- Lower guard of a 42.5 g toy quadcopter, which also stands on it.
- Datum: upright axis, z from the ground.
- Four propellers, 41 mm, at x ±22.75, y ±22.75, sweep z 6.5 to 9.7. A 3 N finger push from below must not bring the guard into them.
- Upper cage of ABS rests on it at z 20.5. Posts of 2.9 mm reach z 16.5 at radius 54.7, at 0, 90, 180 and 270 degrees, and take 1.4 × 6 mm screws from below. Pegs of 1.2 × 2 mm at radius 56.6, 22.5 degrees either side. One key, 1.4 mm wide, at 45 degrees and radius 56.3 to 57.2, reaches down to z 19.7; it sets which way round the guard goes and holds the lamp strip's tail down.
- A lamp strip 2.7 mm high lies round it at radius 58, middle z 18.4; its tail, 2.1 mm wide, enters at 45 degrees.
- A light ring, inner radius 60.4, hangs over the strip on four claws, 5 mm wide, at the posts.
- A 5.2 mm sensor tube ends on the axis at z 2.25 and shines down.
- Falls from 1.5 m. 200,000 a year.

The guard meets the floor first in most falls, so it is moulded in PP, which bends and recovers.

Under each propeller lies a ring on three spokes, open for 119 degrees towards the axis. The bars are only 1 mm wide, to leave the air free, but 2.2 mm deep, as bending stiffness grows with the cube of depth. Their tops end at z 2.8, which leaves 3.7 mm to the blades for a finger's push; that needs a test.

Struts about 2 mm wide rise to a ring of 0.85 × 4.2 mm. Along the sides they lie on a sphere. At the corners they stand on a cone leaning 3.1 degrees, which clears the blade tips by nearly 3 mm and lets the mould halves close in the windows.

Four columns take the posts and screws, and eight holes the pegs, with 0.45 mm of play because PP and ABS shrink differently. Twelve lugs centre the light ring, and notches take its claws and the strip's tail, with the upper cage's key above the tail. A cup on the axis holds the tube over a flared hole.

CAD program (build123d, mm):

```python
"""Basket."""

import functools
import math
from build123d import *

LAMP_ARM = 45
ROTOR_PITCH = 45.5
MOTOR_R = ROTOR_PITCH / math.sqrt(2)
DRAFT = 0.8
SHUT = 3.1  # the lean of a window's edge where the mould's halves shut on each other
FAN = 22.5  # degrees from the middle of a side to a fan of three struts
SIDES = (0, 90, 180, 270)
FANS = tuple(side + way * FAN for side in SIDES for way in (1, -1))
FOOT_H, FOOT_L = 0.6, 5
BAR_W, BAR_H, CROSS_BAR_W, WEB_H = 1, 2.2, 1.2, 0.8  # so deep to keep a finger's 3 N off the blades
BAR_SECTION = ((0, 0.2), (0.3, 0), (0.55, 0), (BAR_H, 0.4))  # height, less than the full width
GUARD_R = 23.5
KNOT_R = ROTOR_PITCH / 2 + math.sqrt(GUARD_R**2 - (ROTOR_PITCH / 2) ** 2)  # two guard rings cross here
GUARD_HUB_D, KNOT_D, GUARD_END = 4.4, 2.2, 38  # a guard ring runs into the rim so many degrees from its arm
CENTRE_RING = (7.6, 9.2)
STOOL_R, STOOL_Z, STOOL_BORE = 3.5, 3.4, (1.85, 2.6)  # the cup in which the downward sensor tube stands
RIM_R0, RIM_R1, RIM_GUARD_R, RIM_GUARD_W, RIM_TOP = 51.5, 53, 24.05, 1.15, 2.2
RING_R0, RING_R1, RING_Z0, RING_Z1 = 57.15, 58, 16.3, 20.5
BOWL_R, BOWL_Z = 57, 21.5  # the sphere of the side struts
DRUM_R0 = 56.25  # the foot of the corner struts' cone, which leans by SHUT
BOWL_T, BOWL_Z0, BOWL_Z1, BOWL_BAR = 1, 1, 15.5, 1.9
BLOCK_R0, BLOCK_R1, BLOCK_Z, BLOCK_W, TIE_W = 56.05, 57.5, 14.5, 6.7, 3.4
SIDE_ROOT, CORNER_ROOT = (13, 4.2), (18, 4.5)  # degrees wide, height
POST_R, POST_D, COLUMN_D, COLUMN_Z = 54.7, 2.9, 4.6, 19
POST_Z, GUARD_SCREW_Z, GUARD_HOLE_D, DRIVER_WAY_D = 16.5, 15.3, 1.8, 3.2  # a screw goes up through each column (ISO 273 coarse) into the crown's post
FAN_PEG_R, FAN_PEG_D, FAN_PEG_L, FAN_BOSS_W, FAN_RIB_Z = 56.6, 1.2, 2, 3, 11.2
CAGE_PLAY = 0.45  # across each post and peg, for the unlike shrinkage of crown and basket
LUGS, LUG_R, LUG_W, LUG_T = 12, 60.3, 2, 0.7  # they keep the light ring off the lamps
LEAD_NOTCH_W, LEAD_NOTCH_Z = 2.4, 18.3
CLAW_W = 5
CLAW_Z = 19.7
WELL_Z = 9.5
PLAY = 0.1
LEAD_IN = 0.3
GRIP_L = 2.6
BLADE_Z = 8.4
TUBE_D = 5.2
TUBE_SEAT_L = 2.75
TUBE_L = 10
STOOL_SEAT_Z = WELL_Z + TUBE_SEAT_L - TUBE_L


def tan(degrees):
    return math.tan(math.radians(degrees))


def polar(radius, azimuth, z=0.0):
    return Vector(radius * math.cos(math.radians(azimuth)), radius * math.sin(math.radians(azimuth)), z)


def turned(points, sweep=360, middle=0):
    """The outline of (radius, height) points, turned about z through sweep degrees centred on middle."""
    with BuildPart() as solid:
        with BuildSketch(Plane.XZ.rotated((0, 0, middle - sweep / 2))):
            Polygon(*points, align=None)
        revolve(axis=Axis.Z, revolution_arc=sweep)
    return solid.part


def peg(d, z0, z1, draft=DRAFT):
    """A round of diameter d at z0 that narrows towards z1."""
    return turned([(0, z0), (d / 2, z0), (d / 2 - abs(z1 - z0) * tan(draft), z1), (0, z1)])


def pad(x, y, length, width, z0, z1, draft=DRAFT):
    """A block centred on x, y, of its full size at z0, that narrows towards z1."""
    less = 2 * abs(z1 - z0) * tan(draft)
    with BuildPart() as solid:
        for z, shrink in ((z0, 0), (z1, less)):
            with BuildSketch(Plane.XY.offset(z)), Locations((x, y)):
                Rectangle(length - shrink, width - shrink)
        loft(ruled=True)
    return solid.part


def on_sphere(radius, centre_z, z):
    return math.sqrt(radius**2 - (z - centre_z) ** 2)


def sphere_zone(radius, centre_z, z0, z1, wall=0.0, sweep=360, middle=180):
    """What lies between two heights of a sphere: solid, or a wall of that thickness."""
    heights = (z0, (z0 + z1) / 2, z1)
    outer = [(on_sphere(radius, centre_z, z), z) for z in heights]
    inner = [(on_sphere(radius - wall, centre_z, z) if wall else 0, z) for z in heights]
    with BuildPart() as zone:
        with BuildSketch(Plane.XZ.rotated((0, 0, middle - sweep / 2))):
            with BuildLine():
                ThreePointArc(*outer)
                ThreePointArc(*inner) if wall else Line(inner[0], inner[2])
                Line(outer[0], inner[0])
                Line(outer[2], inner[2])
            make_face()
        revolve(axis=Axis.Z, revolution_arc=sweep)
    return zone.part


def strut(wall, top, foot, top_w, foot_w):
    """The strip of a wall that runs from top down through foot."""
    along = (foot - top).normalized()
    out = Vector((top + foot).X, (top + foot).Y, 0)
    length = (foot - top).length + 3
    with BuildPart() as bar:
        with BuildSketch(Plane(top, x_dir=along, z_dir=out - along * out.dot(along))):
            half = (top_w + (foot_w - top_w) * length / (length - 3)) / 2
            Polygon((0, top_w / 2), (0, -top_w / 2), (length, -half), (length, half), align=None)
        extrude(amount=5, both=True)
        add(wall, mode=Mode.INTERSECT)
    return bar.part


def blind_hole(d, mouth_z, floor_z):
    """A cored hole: a lead-in, a parallel seat, and draft from there to its floor."""
    way, depth = math.copysign(1, floor_z - mouth_z), abs(floor_z - mouth_z)
    seat = min(LEAD_IN + GRIP_L, depth - 0.1)
    return turned([(0, mouth_z), (d / 2 + LEAD_IN / 2, mouth_z), (d / 2, mouth_z + way * LEAD_IN), (d / 2, mouth_z + way * seat), (d / 2 - (depth - seat) * tan(DRAFT), floor_z), (0, floor_z)])


def bowl_point(azimuth, z):
    return polar(on_sphere(BOWL_R - BOWL_T / 2, BOWL_Z, z), azimuth, z)


def drum_r(z):
    return DRUM_R0 + (z - BOWL_Z0) * tan(SHUT)


def drum_wall(z1, sweep):
    return turned([(DRUM_R0 - BOWL_T, BOWL_Z0), (DRUM_R0, BOWL_Z0), (drum_r(z1), z1), (drum_r(z1) - BOWL_T, z1)], sweep, 45)


@functools.cache
def basket_diagonals():
    """The four slanting struts of one quarter: two run to the middle of a side, two to a corner."""
    bowl = sphere_zone(BOWL_R, BOWL_Z, BOWL_Z0, BOWL_Z1, BOWL_T, 90, 0)
    drum, drum_mid = drum_wall(BOWL_Z1, 90), drum_r(BLADE_Z) - BOWL_T / 2
    sides = [strut(bowl, bowl_point(way * (FAN - 1), BOWL_Z1), bowl_point(way * 2, RIM_TOP), BOWL_BAR, BOWL_BAR) for way in (1, -1)]
    corners = [strut(drum, polar(drum_mid, 45 + way * (FAN - 1), BOWL_Z1), polar(drum_mid, 45 + way * 6.5, RIM_TOP), BOWL_BAR, BOWL_BAR) for way in (1, -1)]
    return sides + corners


def bar_section(width, middle=0.0):
    """A floor bar's outline: it narrows upward and downward from the parting line."""
    side = [((width - less) / 2, FOOT_H + z) for z, less in BAR_SECTION]
    return [(middle + x, z) for x, z in side] + [(middle - x, z) for x, z in side[::-1]]


def floor_bar(start, end, width=BAR_W):
    along = (end - start).normalized()
    with BuildPart() as bar:
        with BuildSketch(Plane(start, x_dir=(-along.Y, along.X, 0), z_dir=along)):
            Polygon(*bar_section(width), align=None)
        extrude(amount=(end - start).length)
    return bar.part


def floor_quarter():
    """The floor under the rotor on +x: two arcs of its guard ring, three spokes, and one bar of the cross."""
    hub, knot_angle = Vector(MOTOR_R, 0), (polar(KNOT_R, 45) - Vector(MOTOR_R, 0)).get_angle(Vector(1, 0))
    with BuildPart() as floor:
        for way in (1, -1):
            with Locations(hub):
                add(turned(bar_section(BAR_W, GUARD_R), knot_angle - GUARD_END, way * (knot_angle + GUARD_END) / 2))
            add(floor_bar(hub, polar(KNOT_R, way * 45)))
        add(floor_bar(hub, hub + Vector(GUARD_R + 0.2, 0)))
        add(floor_bar(polar(STOOL_R - 0.4, 45), polar(KNOT_R, 45), CROSS_BAR_W))
        with Locations(hub, polar(KNOT_R, 45)):
            add(peg(KNOT_D, FOOT_H, FOOT_H + BAR_H, 0))
        with Locations(hub):
            add(peg(GUARD_HUB_D, FOOT_H, FOOT_H + WEB_H, 0))
    return floor.part


def stool_bore():
    """Flares, so that the downward beam doesn't graze it."""
    return turned([(0, FOOT_H), (STOOL_BORE[1], FOOT_H), (STOOL_BORE[0], STOOL_SEAT_Z), (0, STOOL_SEAT_Z)])


def driver_way():
    """Under a column on +x: the way for its screw and the driver, open outward."""
    with BuildPart() as way:
        with BuildSketch(Plane.XY.offset(GUARD_SCREW_Z)), Locations((POST_R + 2, 0)):
            SlotCenterToCenter(4, DRIVER_WAY_D)
        extrude(amount=-GUARD_SCREW_Z, taper=-0.6)
    return way.part


def fan_boss():
    """The wall round a fan's socket on +x: a pad on the struts' junction, and a rib that runs out into the upright strut."""
    with BuildPart() as boss:
        for width, foot_z in ((FAN_BOSS_W, BLOCK_Z), (BOWL_BAR + 0.1, FAN_RIB_Z)):
            inner = on_sphere(BOWL_R - BOWL_T, BOWL_Z, foot_z) + 0.02
            add(pad(inner + BOWL_T * 0.45, 0, BOWL_T * 0.9, width, foot_z, RING_Z1, 0.6))
    return boss.part


@functools.cache
def make_basket():
    with BuildPart() as quarter:
        bowl = sphere_zone(BOWL_R, BOWL_Z, BOWL_Z0, BOWL_Z1, BOWL_T, 90, 0)
        add(basket_diagonals())
        # the fans' uprights narrow downward, as the windows beside them are formed from below
        for azimuth in (FAN, -FAN):
            add(strut(bowl, bowl_point(azimuth, BOWL_Z1), bowl_point(azimuth, BOWL_Z0), BOWL_BAR + 0.4, BOWL_BAR))
        add(strut(drum_wall(BOWL_Z1, 90), polar(drum_r(BOWL_Z1), 45, BOWL_Z1), polar(DRUM_R0, 45, BOWL_Z0), BOWL_BAR, BOWL_BAR + 0.4))
        add(sphere_zone(BOWL_R, BOWL_Z, BOWL_Z0, SIDE_ROOT[1], BOWL_T, SIDE_ROOT[0], 0))
        add(drum_wall(CORNER_ROOT[1], CORNER_ROOT[0]))
        # screw column in the middle of the side; its cheeks run down to the rim, which leaves no undercut
        with BuildPart():
            with Locations((POST_R, 0)):
                add(peg(COLUMN_D + 0.4, BOWL_Z0, COLUMN_Z, 0.65))
            add(sphere_zone(BOWL_R, BOWL_Z, BOWL_Z0, RING_Z1), mode=Mode.INTERSECT)
        # blocks that tie the struts to the seam ring
        block_r, block_t = (BLOCK_R0 + BLOCK_R1) / 2, BLOCK_R1 - BLOCK_R0
        add(pad(block_r - 0.1, 0, block_t - 0.2, TIE_W, RING_Z0, COLUMN_Z - 0.1))
        for azimuth, width, top in ((FAN, BLOCK_W, RING_Z1), (-FAN, BLOCK_W, RING_Z1), (45, BOWL_BAR - 0.5, RING_Z1)):
            add(pad(block_r, 0, block_t, min(width, TIE_W), RING_Z0, top).rotate(Axis.Z, azimuth))
            add(pad(BLOCK_R0 + 0.2, 0, 0.6, width + 0.45, BLOCK_Z, RING_Z0).rotate(Axis.Z, azimuth))
            add(turned([(BLOCK_R0 + 0.3, BLOCK_Z), (BLOCK_R1 - 0.5, BLOCK_Z), (BLOCK_R1 - 0.2, RING_Z0), (BLOCK_R0 + 0.3, RING_Z0)], math.degrees((width + 0.2) / BLOCK_R1), azimuth))
        for azimuth in (FAN, -FAN):
            add(fan_boss().rotate(Axis.Z, azimuth))
        add(pad(MOTOR_R + RIM_GUARD_R - 0.8, 0, 1.1, FOOT_L, FOOT_H, 0, 10).rotate(Axis.Z, 45))

    with BuildPart() as basket:
        # floor: a guard ring on three spokes under each rotor, and a cross through the centre rings
        with PolarLocations(0, 4, 45):
            add(floor_quarter())
        add(turned([(CENTRE_RING[0], FOOT_H), (CENTRE_RING[1], FOOT_H), (CENTRE_RING[1], FOOT_H + WEB_H), (CENTRE_RING[0], FOOT_H + WEB_H)]))
        cup = TUBE_D / 2 + PLAY
        add(turned([(0, FOOT_H), (STOOL_R, FOOT_H), (STOOL_R, STOOL_Z), (cup + LEAD_IN, STOOL_Z), (cup, STOOL_Z - 2 * LEAD_IN), (cup, STOOL_SEAT_Z), (0, STOOL_SEAT_Z)]))
        add(stool_bore(), mode=Mode.SUBTRACT)
        # floor rim, which swells round the guard rings
        with BuildSketch(Plane.XY.offset(FOOT_H)):
            for rim, guard, mode in ((RIM_R1, RIM_GUARD_R, Mode.ADD), (RIM_R0, RIM_GUARD_R - RIM_GUARD_W, Mode.SUBTRACT)):
                Circle(rim, mode=mode)
                with PolarLocations(MOTOR_R, 4, 45):
                    Circle(guard, mode=mode)
        extrude(amount=RIM_TOP - FOOT_H)
        with PolarLocations(0, 4):
            add(quarter.part)
        # seam ring, with the lugs that centre the light ring and the notches for its claws
        add(turned([(RING_R0, RING_Z0), (RING_R1 + 0.05, RING_Z0), (RING_R1, RING_Z1), (RING_R0 + 0.05, RING_Z1)]))
        with PolarLocations(0, LUGS):
            add(turned([(RING_R1 - 0.5, RING_Z0), (LUG_R, RING_Z0), (LUG_R, RING_Z0 + 0.4), (LUG_R - 0.3, RING_Z0 + LUG_T), (RING_R1 - 0.5, RING_Z0 + LUG_T)], math.degrees(LUG_W / LUG_R)))
        with PolarLocations(RING_R1 - 0.4, 4):
            add(pad(0, 0, 2, CLAW_W + 4 * PLAY, RING_Z1, CLAW_Z), mode=Mode.SUBTRACT)
        # the columns' sockets take the crown's posts before the pegs reach theirs
        socket = (POST_D + CAGE_PLAY) / 2
        with PolarLocations(POST_R, 4):
            add(turned([(0, GUARD_SCREW_Z), (GUARD_HOLE_D / 2, GUARD_SCREW_Z), (GUARD_HOLE_D / 2, POST_Z), (socket, POST_Z), (socket, COLUMN_Z - 0.5), (socket + 0.15, COLUMN_Z), (0, COLUMN_Z)]), mode=Mode.SUBTRACT)
        with PolarLocations(0, 4):
            add(driver_way(), mode=Mode.SUBTRACT)
        with Locations([polar(FAN_PEG_R, azimuth) for azimuth in FANS]):
            add(blind_hole(FAN_PEG_D + CAGE_PLAY, RING_Z1, RING_Z1 - FAN_PEG_L - 0.6), mode=Mode.SUBTRACT)
        add(pad(RING_R0, 0, 4, LEAD_NOTCH_W, RING_Z1, LEAD_NOTCH_Z).rotate(Axis.Z, LAMP_ARM), mode=Mode.SUBTRACT)
    return basket.part


result = make_basket()
```
